- Task: shorten a vane's swing at one end by standing between the vane and a fixed metal wedge. The same piece, turned end for end, serves the other end.
- Chamber: 54 mm bore, 20 mm hub, 40 mm long, corners R2. The piece slides in along the shaft.
- Wedge flank, seen from its mid-plane: parallel to the radius at 45 degrees, 4 mm inside it. A ridge 1.8 mm thick at its tip ends it 23.8 mm out, and thickens inward, its back leaning 10 degrees from the flank; the groove behind has its floor 10 mm from the mid-plane.
- Vane at rest: mid-plane at 89.6 degrees, rubber face 4 mm ahead of it, root radius R3. The rubber is a rim along tip and ends, 1 mm proud; inside it the vane is bare, out to 21.5 mm from the shaft's axis and 14.5 mm to each side of mid-length.
- Air leaves the flank 9 mm from mid-length, through a channel 5 mm wide fed by a 3 mm hole. It must reach the vane.
- A rubber plug at one end takes up end play.
- Blow: 28 N m about the shaft, estimated; 5 to 60 °C.
- 40,000 a year.

A solid wedge of this size would sink and warp in the mould, so the piece is a 3 mm stop wall on ribs 2.4 to 3.9 mm thick, end chamfers aside, injection moulded in acetal. The ribs carry the blow straight to the metal flank. The closed wall gives the vane's rubber an even face.

The ribs end in a rail that hooks behind the ridge with 0.2 mm of play. The bore, 0.2 mm away, keeps the rail from lifting out, so no screw is needed.

The piece stands 1.2 mm off the hub, which keeps its inner corner about 0.7 mm from the vane's root radius. It is 39.6 mm long. A pocket in one end, 8 mm wide and 2 mm deep, holds the rubber plug.

One space between the ribs lies over the air channel. A 5 x 3.6 mm window there passes the air through the stop wall, with about twice the area of the 3 mm hole. The mould opens along the hook; a slide forms the plug's pocket, which lies across that direction.

The model, in CadQuery:

```python
"""Angle stopper. A wall for the bumper (the vane's rubber), on ribs that bear on the flank of the main stopper (the metal wedge).
The ribs end in a rail that hooks behind the flank's ridge, and the bore keeps it there.

The origin is on the shaft's axis at the chamber's mid-length. z runs along the shaft; x is turned 50 degrees from the wedge's
mid-plane, toward the vane."""

from math import cos, radians, sin, tan
import cadquery as cq

OVERSWING = 0.4
RECESS_DRAFT = 2
CAST_R = 0.8
LEAD_IN = 0.3
BORE_D, CHAMBER_L, HUB_D = 54, 40, 20
CHAMBER_R = 2  # between bore and end wall
VANE_T = 6
BUMPER_T = 1
STOP_X = VANE_T / 2 + BUMPER_T
FLANK = 45
RIDGE_TOP, RIDGE_T, RIDGE_DRAFT, HOOK_Y = 23.8, 1.8, 5, 10  # the ridge that ends each flank, and the groove behind it
RESIN_L, RESIN_GAP, RESIN_HUB_GAP, RESIN_WALL, RESIN_DRAFT = 39.6, 0.2, 1.2, 3, 0.6
RESIN_TURN = FLANK + RIDGE_DRAFT  # its own x, along which the mould opens, runs parallel to the middle of the ridge
HOOK_PLAY = 0.2
EJECTOR_FLAT = 0.1  # off each rib's crown, as a land for an ejector pin
CELLS, CELL_PITCH, CELL_W, CELL_Y = 5, 7.2, 4.2, -7
WINDOW_AT, WINDOW_H, WINDOW_W = (7, 8), 5, 3.6
PLUG_AT, PLUG_D, PLUG_DEPTH = (19, 2), 8, 2

ORIGIN, Z_AXIS = (0, 0, 0), (0, 0, 1)


def wedge():
    """What lies between the main stopper's flanks."""
    apex = STOP_X / sin(radians(FLANK))
    x, y = apex + BORE_D * cos(radians(FLANK)), BORE_D * sin(radians(FLANK))
    return cq.Workplane("XY").polyline([(apex, 0), (x, -y), (x, y)]).close().extrude(RESIN_L)


def hook(play=0):
    """The room over and behind the ridge that ends a flank, or with play the angle stopper's rail that fills it."""
    ridge = (
        cq.Location(ORIGIN, Z_AXIS, FLANK)
        * cq.Location((RIDGE_TOP, -STOP_X - RIDGE_T, 0))
        * cq.Location(ORIGIN, Z_AXIS, 2 * RIDGE_DRAFT)
    )
    x, y, _ = ridge.toTuple()[0]
    behind = (
        cq.Workplane(cq.Plane(ridge * cq.Location((play, -play, 0))))
        .center(-BORE_D / 2, BORE_D / 2)
        .rect(BORE_D, BORE_D)
        .extrude(RESIN_L)
    )
    return (
        cq.Workplane("XY")
        .center(0, BORE_D / 2)
        .rect(BORE_D, BORE_D)
        .extrude(RESIN_L)
        .rotate(ORIGIN, Z_AXIS, -RECESS_DRAFT)
        .translate((BORE_D / 2, HOOK_Y + play, 0))
        .cut(behind)
        .edges("|Z")
        .edges(cq.selectors.NearestToPointSelector((x, HOOK_Y, RESIN_L / 2)))
        .fillet(CAST_R - play)
        .edges("|Z")
        .edges(cq.selectors.NearestToPointSelector((x, y, RESIN_L / 2)))
        .fillet(LEAD_IN + play)
    )


def stop_face(offset=0):
    """The plane in which the bumper meets the angle stopper; its normal points into the resin."""
    turn = radians(-RESIN_TURN - OVERSWING)
    normal = cq.Vector(cos(turn), sin(turn), 0)
    return cq.Plane(origin=normal * (STOP_X + offset), xDir=Z_AXIS, normal=normal)


def resin_cells():
    """The rooms between the angle stopper's ribs, from its stop wall to its rail; one lies over the air channel."""
    flare = 2 * (BORE_D - HUB_D / 2) * tan(radians(RESIN_DRAFT))  # the nominal size is at the hub
    inside = cq.Workplane(stop_face(RESIN_WALL)).rect(4 * BORE_D, 4 * BORE_D).extrude(4 * BORE_D)
    cell = (
        cq.Workplane("YZ", origin=(BORE_D, CELL_Y + BORE_D / 4, 0))
        .rect(BORE_D / 2 + flare, CELL_W + flare)
        .extrude(-BORE_D, taper=RESIN_DRAFT)
        .intersect(inside)
        .edges()
        .fillet(CAST_R)
    )
    return [cell.translate((0, 0, WINDOW_AT[1] + (1 - k) * CELL_PITCH)) for k in range(CELLS)]


middle, back = (CHAMBER_L - RESIN_L) / 2, BORE_D - 2 * RESIN_GAP
bottom = CHAMBER_L / 2 - RESIN_L

vane_side = (
    cq.Workplane("XY")
    .rect(BORE_D, BORE_D, centered=False)
    .extrude(RESIN_L)
    .translate((STOP_X, 0, 0))
    .rotate(ORIGIN, Z_AXIS, -OVERSWING)
)
stopper = (
    cq.Workplane("XY")
    .circle(back / 2)
    .extrude(RESIN_L)
    .edges("%CIRCLE")
    .chamfer(CHAMBER_R - RESIN_GAP)
    .cut(cq.Workplane("XY").circle(HUB_D / 2 + RESIN_HUB_GAP).extrude(RESIN_L))
    .intersect(vane_side)
    .cut(wedge().cut(hook(HOOK_PLAY)))
    .rotate(ORIGIN, Z_AXIS, -RESIN_TURN)
    .translate((0, 0, bottom))
)

# Drafted end faces, and the flat on the ribs' crowns
front = stopper.val().BoundingBox().xmin
stopper = stopper.intersect(
    cq.Workplane("YZ", origin=(front, 0, middle))
    .rect(BORE_D, RESIN_L)
    .extrude(back / 2 - EJECTOR_FLAT - front, taper=RESIN_DRAFT)
)
for cell in resin_cells():
    stopper = stopper.cut(cell)

# The air reaches the bare middle of the vane through this window
stopper = stopper.cut(
    cq.Workplane("YZ", origin=(BORE_D / 2, *WINDOW_AT))
    .slot2D(WINDOW_H, WINDOW_W)
    .extrude(-BORE_D / 2, taper=RESIN_DRAFT)
)
stopper = stopper.cut(
    cq.Workplane("XY", origin=(*PLUG_AT, bottom)).circle(PLUG_D / 2).extrude(PLUG_DEPTH)
)

result = stopper
```
